At the end of a dispenser's outlet tube the jet must leave straight and break off cleanly, without a hanging drop. Design the piece that does it.

The tube is FEP, 5 mm outside and 3 mm inside, and points straight down. A 9 ml dose passes in about 4 s, at no more than 1.2 bar. Water, ethanol, bleach solution and dilute acids go through, so nothing may corrode or swell.

Between uses a cap slides up over the tube. Counted down from the tube's end, it leaves a room 5 mm across for 6 mm, which then narrows and closes at 8.5 mm. The cap has to pass over your piece without catching.

We need 8,000 a year.

Narrowing the outlet does most of the work. In the tube's 3 mm bore the dose flows at 0.3 m/s and would dribble. Through 1.5 mm, 2.25 ml/s leaves at 1.3 m/s. The small mouth also holds its meniscus better: for water 4 × 0.072 / 0.0015 = 190 Pa, twice what 3 mm would hold.

ETFE stands the liquids and can be moulded with a fine core pin. The bore opens slightly inward, so the pin draws, but the pin meets the mould right at the mouth. Flash there would turn the jet aside and hold a drop, so the mouth's edge must be moulded sharp and free of flash.

The shank is 3.2 mm across, 0.2 mm tight in the tube, and 5 mm long with a tapered lead. Pressure pushes on it with only 0.9 N. A collar of 4.6 mm stops against the tube's end and stays inside the tube's outline, so the cap slides past.

Below the collar the nose tapers to 2.4 mm at the mouth, which leaves a drop little face to cling to. It ends 5 mm below the tube, within the cap's room.

CAD program (FreeCAD, mm):

```python
"""Nozzle tip. Pressed into the discharge tube; its fine bore breaks the jet off cleanly.
Origin at the mouth, Z up; the tube's end is at z = 5."""

import FreeCAD as App
import Part
from FreeCAD import Vector

DRAFT = 0.01
SNUG = 0.2
SPOUT_TUBE = (5, 1)
TIP_BORE, TIP_CONE, TIP_SHANK = 1.5, 5, 5


def spin(*points):
    """Revolves an outline of (r, z) about Z."""
    outline = Part.makePolygon([Vector(r, 0, z) for r, z in points + points[:1]])
    return Part.Face(outline).revolve(Vector(0, 0, 0), Vector(0, 0, 1), 360)


shank, top = SPOUT_TUBE[0] / 2 - SPOUT_TUBE[1] + SNUG / 2, TIP_CONE + TIP_SHANK
tip = spin((TIP_BORE / 2, 0), (TIP_BORE / 2 + 0.45, 0), (2.3, TIP_CONE - 1), (2.3, TIP_CONE), (shank, TIP_CONE), (shank, top - 2), (shank - 0.2, top),
           (TIP_BORE / 2 + DRAFT * top, top))

result = tip
Part.show(result)
```
